A lamp sits in a nitrogen-purged chamber above a solvent bench and shines down onto the tanks. Design the chamber's floor, which carries the lamp and its glass and keeps vapour out.

Depths are from the lamp's centreline, positive to the rear; x is from the bench's middle. Side plates stand 1,393 mm apart. In front, the chamber's face has a flat return whose top the floor meets, from −151.5 to −130 mm. Behind, an upright wall's front face is at 175 mm. A removable panel on that wall comes within 10 mm of the floor from below, so keep the underside clear.

The glass is 1,095 × 135 × 5 mm, between sponge gaskets with a 1,072 × 112 mm opening. A frame presses it down on M4 studs at x = ±110 and ±330, depth ±72 mm, and x = ±552, depth ±50 mm. The lamp's feet take M5 studs at x = ±615 mm. Lamp, glass and frame weigh 5 kg; the purge adds 130 Pa. One per bench, 40 a year.

Two things matter here: a tight joint all round and a flat seat for the glass. The floor is 1.5 mm 304 sheet, laser cut, with a single bend, then seam welded and passivated.

Its front edge laps the face's return by 15 mm and leaves 6.5 mm of the return's flat free for the weld. At the rear it turns up 25 mm against the wall. Turned up, the flange is inside the chamber and the underside stays clear for the panel below.

The window is 1,072 × 112 mm, the same as the gaskets' opening, so the glass laps it by 11.5 mm on every side. Twelve 4 mm holes and two 5 mm ones take pressed-in studs. These fill their holes and need no nuts below, where vapour is.

The load is 49 N of weight and 130 Pa × 0.45 m² = 58 N, about 53 N on each long side of the window. Behind it the sheet reaches 119 mm to the wall, and 53 × 119 / 402 mm³ gives 16 MPa.

The part in build123d (millimetres):

```python
"""Head floor."""

from build123d import *

WIDTH = 1397
SHEET = 1.5
PLATE = 2
BEND_R = 2
CORNER_R = 5
FLANGE = 25
BRIM = 15
HEAD_Y = 535
BAFFLE_Y = 865
INNER = WIDTH - 2 * PLATE
LAMP_Y = 690
LAMP_X = 615
WINDOW = (1072, 112)
LENS_HOLES = [(220 * (i - 1.5), y) for i in range(4) for y in (-72, 72)] + [(x, y) for x in (-552, 552) for y in (-50, 50)]


def folded(line, t=SHEET):
    """Section of a bent sheet that lies to the left of the line. A third number is a bend's own radius."""
    points = [Vector(p[:2]) for p in line]
    radii = [(p[2] if len(p) > 2 else BEND_R) + t * ((b - a).cross(c - b).Z > 0)
             for p, a, b, c in zip(line[1:], points, points[1:], points[2:])]
    with BuildSketch() as section:
        with BuildLine():
            FilletPolyline(points, radius=radii)
            offset(amount=t, side=Side.LEFT)
        make_face()
    return section.sketch


def span(line, length=INNER):
    """A bent sheet that runs along x."""
    with BuildPart() as part:
        with BuildSketch(Plane.YZ):
            add(folded(line))
        extrude(amount=length / 2, both=True)
    return part.part


front, back = HEAD_Y + FLANGE - BRIM - LAMP_Y, BAFFLE_Y - LAMP_Y
with BuildPart() as part:
    add(span([(front, 0), (back, 0), (back, FLANGE)]))
    with BuildSketch():  # the lamp's window
        RectangleRounded(*WINDOW, CORNER_R)
        with Locations(LENS_HOLES):
            Circle(4 / 2)
        with Locations((-LAMP_X, 0), (LAMP_X, 0)):
            Circle(5 / 2)
    extrude(amount=SHEET, mode=Mode.SUBTRACT)

result = part.part
```
